This is the lower outer body of an indoor station that stands over the tail of a parked cleaning robot, 350 mm across and 98 mm high. With the datum on the floor under the robot's centre and y running back, it ends at z = 186 in an oval of 303 × 177 mm about y = 151, where an upper body fits on. It takes a base at (±133, 183) and (±34, 228.6), z = 12, whose wall behind the robot is 282 mm wide and 106 high; a partition at (-60, 77), (66, 77), (131, 118), z = 181; a bag chamber with a 1.3 kg blower, screwed from below at (-113, 103), (-12, 96), (66, 96), (50, 162), z = 221; a mains supply at (27 ± 22.25, 113 ± 34.95) and a board at (78, 108), (118, 108), (70, 168), (118, 140), both z = 140; a rear mains inlet, 27.5 × 32, that snaps into a 3 mm panel at x = 0, z = 112; and rear exhaust air; 100,000 a year.

Mains parts and a hot blower sit inside, so I use flame-retardant PC-ABS, injection moulded with a 3.5 mm wall. The sides lean in by 0.55° from the seam to the foot, which lets the shell leave its mould.

The robot's bay has a radius of about 184 mm and a ceiling at 129, so the robot has 9 mm around it and at least 31 above. A 22 mm blend joins wall and ceiling. Ceiling and blend carry the posts.

The four chamber posts are about 90 mm tall. They are bored 6.4 mm from below to within 3.5 mm of their tops, so a screwdriver reaches the screws from the bay and the posts stay thin enough to mould. Shorter posts carry partition, supply and board. Those of supply and board are drawn from z = 110, below the outside of ceiling and blend, and the bay's cut trims what reaches into it. From z = 118, where the other posts start, the board's posts at (118, 140) and (70, 168) would overhang the outside of the blend by up to 1.4 mm, an undercut that would hold the shell in its mould.

A lip 3 mm high and 1.65 thick locates the upper body. At the back, eight slots on each side let air out, and the wall is thinned to about 3 mm for the snap-in inlet. One slide forms these rear openings.

The part in CadQuery (millimetres):

```python
"""Lower shell."""

import math
import cadquery as cq

DRAFT = 0.6  # degrees, where no other draft is given
PILOT, CLEAR, BOSS, HEAD = 2.3, 3.2, 6.2, 6.4  # for thread-forming screws 2.9
TOWER_Y, TOWER_A, TOWER_B, TOWER_END_R = 151, 151.5, 88.5, 85.5  # the oval at the seam: centre, half width, half depth, end radius
TOWER_DRAFT, SHELL = 0.55, 3.5  # the shells narrow to 300 x 174 at foot and top
FOOT_Z = 2.2
SEAM_Z = 186
RECESS_R, RECESS_Z, RECESS_BLEND, DOCK_X, DOCK_Z = 184, 129, 22, 141, 106
CHAMBER_Z = 230
INLET_Z, INLET_CUT, SUPPLY_AT, CONTROL_AT, ELECTRICS_Z, MID_DECK_Z = 112, (27.5, 32), (27, 113), (95, 143), 140, 181


def toward(start, length, angle):
    return start[0] + length * math.cos(math.radians(angle)), start[1] + length * math.sin(math.radians(angle))


def both(*spots):
    """Each spot on the left (+x) and on the right side."""
    return [(side * x, y) for x, y in spots for side in (1, -1)]


BASE_SCREWS = both((133, 183), (34, 228.6))
CHAMBER_POSTS = [(-113, 103), (-12, 96), (66, 96), (50, 162)]
MID_DECK_POSTS = [(-60, 77), (66, 77), (131, 118)]
SUPPLY_SCREWS = [(SUPPLY_AT[0] + x, SUPPLY_AT[1] + y) for x in (-22.25, 22.25) for y in (-34.95, 34.95)]
CONTROL_SCREWS = [(CONTROL_AT[0] + x, CONTROL_AT[1] + y) for x, y in [(-17, -35), (23, -35), (-25, 25), (23, -3)]]


def pins(d, start, end, spots, draft=DRAFT):
    """Round pins that have the diameter d at end, and widen toward start by the draft."""
    long = abs(end - start)
    root = d / 2 + long * math.tan(math.radians(draft))
    pin = cq.Solid.makeCone(root, d / 2, long, cq.Vector(0, 0, start), cq.Vector(0, 0, math.copysign(1, end - start)))
    return cq.Workplane("XY").pushPoints(spots).eachpoint(lambda at: pin.moved(at))


def pilots(body, d, mouth, floor, spots):
    """Cored holes for thread-forming screws, with their lead-ins."""
    lead_in = mouth + math.copysign(0.45, floor - mouth)
    return body.cut(pins(d - 0.1, mouth, floor, spots)).cut(pins(d - 0.1, mouth, lead_in, spots, 45))


def oval(z, inset=0.0):
    """The tower's outline at its seam: two round ends joined by a slightly bowed front and back."""
    end, bow = TOWER_A - TOWER_END_R, TOWER_B - TOWER_END_R
    flat = (end ** 2 + bow ** 2) / (2 * bow)
    r, angle = TOWER_END_R - inset, math.atan2(end, flat - bow)
    x, y = end + r * math.sin(angle), r * math.cos(angle)
    return (
        cq.Workplane("XY", origin=(0, TOWER_Y, z))
        .moveTo(x, -y)
        .threePointArc((TOWER_A - inset, 0), (x, y))
        .threePointArc((0, TOWER_B - inset), (-x, y))
        .threePointArc((inset - TOWER_A, 0), (-x, -y))
        .threePointArc((0, inset - TOWER_B), (x, -y))
        .close()
    )


def taper(z):
    """How far the shells have narrowed at this height."""
    return abs(z - SEAM_Z) * math.tan(math.radians(TOWER_DRAFT))


def recess(grow=0.0):
    """The room that the robot's tail takes up."""
    r, top, blend = RECESS_R + grow, RECESS_Z + grow, RECESS_BLEND + grow
    cone = cq.Solid.makeCone(r + 1.2, r - 0.2, top + 1, cq.Vector(0, 0, -1))
    return cq.Workplane(obj=cone).edges(">Z").fillet(blend)


def dock_opening():
    return (
        cq.Workplane("XZ", origin=(0, 100, 0))
        .polyline([(-DOCK_X - 0.3, -20), (DOCK_X + 0.3, -20), (DOCK_X - 1.2, DOCK_Z), (-DOCK_X + 1.2, DOCK_Z)])
        .close()
        .extrude(-100)
        .edges("|Y")
        .fillet(8)
    )


LUG_Z = 12  # the lower shell's lugs for the base
VENT_X = (26, 64)
INLET_Y = TOWER_Y + TOWER_B - taper(INLET_Z) - SHELL + 2.9  # leaves the 3 mm panel that the inlet snaps into


def lower_room():
    return (
        oval(SEAM_Z, SHELL).extrude(LUG_Z - SEAM_Z, taper=TOWER_DRAFT)
        .union(oval(FOOT_Z - 1, SHELL + taper(LUG_Z) - 0.12).extrude(LUG_Z - FOOT_Z + 1, taper=DRAFT))
        .cut(recess(SHELL))
    )


back = TOWER_Y + TOWER_B
shell = oval(SEAM_Z).extrude(FOOT_Z - SEAM_Z, taper=TOWER_DRAFT)
shell = shell.union(oval(SEAM_Z, SHELL / 2 + 0.1).extrude(3))  # lip in the upper shell
shell = shell.cut(oval(SEAM_Z, SHELL).extrude(3))
shell = shell.cut(lower_room())

for x, y in BASE_SCREWS:
    middle = (math.copysign(min(abs(x), TOWER_A - TOWER_END_R), x), TOWER_Y)
    outward = math.degrees(math.atan2(y - middle[1], x - middle[0]))
    lug = (
        cq.Workplane("XY", origin=(0, 0, LUG_Z))
        .center(*toward((x, y), 4.5, outward))
        .slot2D(9 + 8, 8, outward)
        .extrude(SHELL)
        .intersect(oval(LUG_Z, 3.4).extrude(SHELL))
    )
    shell = shell.union(lug)
shell = shell.union(pins(BOSS, LUG_Z, LUG_Z + 10, BASE_SCREWS))
shell = pilots(shell, PILOT, LUG_Z, LUG_Z + 8.5, BASE_SCREWS)

root = RECESS_Z - RECESS_BLEND / 2  # posts on the ceiling
shell = shell.union(pins(10.4, root, CHAMBER_Z - 9, CHAMBER_POSTS))
shell = shell.union(pins(7.4, root, MID_DECK_Z, MID_DECK_POSTS))
shell = pilots(shell, PILOT, MID_DECK_Z, MID_DECK_Z - 9, MID_DECK_POSTS)
# from below the blend's outside, so that none overhangs it; the recess trims them
shell = shell.union(pins(BOSS, root - 8, ELECTRICS_Z, SUPPLY_SCREWS + CONTROL_SCREWS))
shell = pilots(shell, PILOT, ELECTRICS_Z, ELECTRICS_Z - 8.5, SUPPLY_SCREWS + CONTROL_SCREWS)
shell = shell.cut(recess())
shell = shell.cut(pins(HEAD, root, CHAMBER_Z - 9 - SHELL, CHAMBER_POSTS))
shell = shell.cut(cq.Workplane("XY", origin=(0, 0, CHAMBER_Z)).pushPoints(CHAMBER_POSTS).circle(CLEAR / 2).extrude(-15))
shell = shell.cut(pins(3.6, root, MID_DECK_Z - 12, MID_DECK_POSTS))
shell = shell.cut(dock_opening().intersect(recess(SHELL + 0.1)))

# the blower's exhaust on one side, the supply's vents on the other
vents = (
    cq.Workplane("XZ", origin=(0, back + 1, 0))
    .pushPoints([(side * (VENT_X[0] + VENT_X[1]) / 2, z) for side in (1, -1) for z in range(126, 176, 7)])
    .slot2D(VENT_X[1] - VENT_X[0] + 4, 4)
    .extrude(10, taper=1)
)
shell = shell.cut(vents)

inlet = cq.Workplane("XZ", origin=(0, back + 1, INLET_Z))
shell = shell.cut(inlet.rect(32, 37).extrude(back + 1 - INLET_Y).edges("|Y").fillet(2))
shell = shell.cut(inlet.rect(*INLET_CUT).extrude(9).edges("|Y").fillet(1))  # IEC 60320 C18 inlet

result = shell
```
